A pallet shuttle's frame is open below; this part closes it and carries the electrics. x and y are from the shuttle's middle.

It is fixed from below to two long plates, 15 thick, at x ±350.5, two end walls, 15 thick, at y ±376.5, and a motor plate at x 227.5 from y −369 to −191. Two battery packs of 10 kg stand on it; their M6 screws come from above at x 3 and 163, y −7.5 and 11.5. Two ribs for cables stand at y −178.5 and 203.5. Three servo drives need it to take away their heat. A code reader looks down at x −170, y 300. Four deck posts end above x ±317, y ±347, and their bolts with 32 mm washers are reached from below. Rail level is 11 mm under the frame. The smaller units' holes come as a list. 100 a year.

Heat and the 11 mm below the frame lead to a flat aluminium sheet: 5052-H32, 5 mm thick, 718 × 770. It spreads the drives' heat, and leaves 6 mm to rail level as long as nothing stands out below.

So every fixing from below is countersunk: 23 M5 screws into the frame and eight into the ribs. The battery screws need steel threads, since packs are changed often. Press-in nuts sit in 9 mm holes, with their heads in countersinks on the underside, so the screw pulls the nut into the sheet rather than out of it.

Four 36 mm holes let the posts' bolts and washers through, and a 30 mm one serves the reader. The outline is laser-cut and its edges are broken on both faces. It reaches 1 mm past the frame all round.

CAD program (build123d, mm):

```python
"""Floor plate."""

from build123d import *

BAR_X = 317
HATCH_AT = (83, 54)
BLOCK_L = 44
WASHER_D = 32
PLATE_T, BAY = 15, 44  # bearing plates, and the chain bay between two of them
CROSS_BAY_Y = 449
LANE_BAY_X = 380
LANE_MOTOR_X = 220
GUIDE_ROOM = 28
FRAME_LOW = 38
WALL_T = 15
FLOOR_T = 5
INNER_PLATE_Y = CROSS_BAY_Y - BAY / 2 - PLATE_T
WALL_OUT = INNER_PLATE_Y - GUIDE_ROOM
WALL_IN = WALL_OUT - WALL_T
POST_Y = WALL_IN - BLOCK_L / 2
PARTITION_X = LANE_BAY_X - (BAY + PLATE_T) / 2
LANE_FOOT_SCREWS_Y = (-325, -270, -205)
FLOOR_SIDE_Y, FLOOR_END_X = (-280, -185, -60, 60, 185, 280), (-270, -60, 90, 270)
BEARER_W = 15
BEARERS_Y = (-178.5, 203.5)
BEARER_SCREWS_X = (-321, -150, 85, 321)
BATTERY_AT = (HATCH_AT[0], 2)
BATTERY_GAP = 1
BATTERY_SCREWS = 160
BATTERY_NOTCH = (20, 18)
FLUSH_NUT_D = 9
FLUSH_NUT_HEAD = 1.5
CONTROL_SCREWS = [(228, -70), (228, 95)]
BOARD_AT = (-278, -80)
BOARD_HOLES = (100, 100)
DRIVES_AT, JUNCTION_AT = {"lane": (290, -90), "lift": (290, 115), "cross": (-290, 115)}, (295, 12)
READER_AT = (-170, 300)
READER_HOLE = 30
BRAKE_UNIT_AT = (300, 265)
CASES = {"Servo drive": (132, 95, 34, 141, 70), "PLC": (110, 76, 55, 119, 60), "Safety relay": (76, 22.5, 55, 85, 0), "Radio": (76, 56, 28, 85, 0),
         "Code reader": (46, 46, 48, 55, 0), "Loom box": (68, 30, 18, 82, 0), "Fuse holder": (62, 30, 30, 71, 0), "Contactor": (50, 50, 50, 59, 36),
         "Distribution block": (50, 70, 32, 59, 0), "Converter": (66, 60, 28, 75, 44), "Antenna": (41, 18, 14, 50, 0),
         "Junction box": (68, 30, 22, 77, 0), "Rescue socket": (16, 14, 18, 27, 0), "Battery socket": (120, BEARER_W, 36, BATTERY_SCREWS, 0),
         "Power relay": (45, 36, 24, 54, 0), "Dynamic brake": (70, 50, 45, 79, 36)}
ON_FLOOR = [*[("Servo drive", *at, 90) for at in DRIVES_AT.values()], ("PLC", -130, -303, 90), ("Safety relay", -252, -308, 90), ("Radio", -250, 290, 90),
            ("Code reader", *READER_AT, 0), ("Junction box", *JUNCTION_AT, 0), ("Dynamic brake", *BRAKE_UNIT_AT, 90)]
CLEAR = {3: 3.4, 4: 4.5, 5: 5.5, 6: 6.6, 8: 9, 10: 11}
ON_BASE = (Align.CENTER, Align.CENTER, Align.MIN)
HANGING = (Align.CENTER, Align.CENTER, Align.MAX)


def grid(dx, dy, x=0, y=0):
    """The corners of a rectangle about x, y; two points if one side is 0."""
    return sorted({(x + a * dx / 2, y + b * dy / 2) for a in (-1, 1) for b in (-1, 1)})


def both(points):
    """Points and their mirror images across x = 0."""
    return sorted({(side * p[0], *p[1:]) for p in points for side in (-1, 1)})


def on(z, points, way=1):
    """Places on the face at height z, which looks up or down."""
    return [Location(Plane((*p, z), x_dir=(1, 0, 0), z_dir=(0, 0, way))) for p in points]


def drill(places, d, depth=20):
    with Locations(*places):
        Cylinder(d / 2, depth, align=HANGING, mode=Mode.SUBTRACT)


def countersink(places, m, depth=20):
    """For an ISO 10642 screw."""
    drill(places, CLEAR[m], depth)
    with Locations(*places):
        Cone(m / 2, 1.12 * m, 0.62 * m, align=HANGING, mode=Mode.SUBTRACT)


def case_screws(name):
    return grid(*CASES[name][3:])


def floor_units():
    return [(name, Location((x, y, FRAME_LOW), (0, 0, turn))) for name, x, y, turn in ON_FLOOR]


FLOOR_SCREWS = [*both([(PARTITION_X, y) for y in FLOOR_SIDE_Y]), *[(x, side * (WALL_IN + WALL_T / 2)) for x in FLOOR_END_X for side in (-1, 1)],
                *[(LANE_MOTOR_X + PLATE_T / 2, y) for y in LANE_FOOT_SCREWS_Y]]
BATTERY_NUTS = grid(BATTERY_SCREWS, BATTERY_GAP + BATTERY_NOTCH[1], *BATTERY_AT)
BEARER_SCREWS = [(x, y) for x in BEARER_SCREWS_X for y in BEARERS_Y]

with BuildPart() as floor:
    with BuildSketch():
        RectangleRounded(2 * PARTITION_X + PLATE_T + 2, 2 * WALL_OUT + 2, 5)
        with Locations(*grid(2 * BAR_X, 2 * POST_Y)):  # ways to the posts' bolts
            Circle(WASHER_D / 2 + 2, mode=Mode.SUBTRACT)
        with Locations(READER_AT):
            Circle(READER_HOLE / 2, mode=Mode.SUBTRACT)
    extrude(amount=FLOOR_T)
    drill(on(FLOOR_T, BATTERY_NUTS), FLUSH_NUT_D)
    with Locations(*on(0, BATTERY_NUTS)):
        Cone(FLUSH_NUT_D / 2 + FLUSH_NUT_HEAD, FLUSH_NUT_D / 2, FLUSH_NUT_HEAD, align=ON_BASE, mode=Mode.SUBTRACT)
    countersink(on(0, FLOOR_SCREWS + BEARER_SCREWS, -1), 5)
    drill(on(FLOOR_T, [tuple((at * Pos(*p)).position)[:2] for name, at in floor_units() for p in case_screws(name)] + CONTROL_SCREWS), 4)
    drill(on(FLOOR_T, grid(*BOARD_HOLES, *BOARD_AT)), 3)

result = floor.part
```
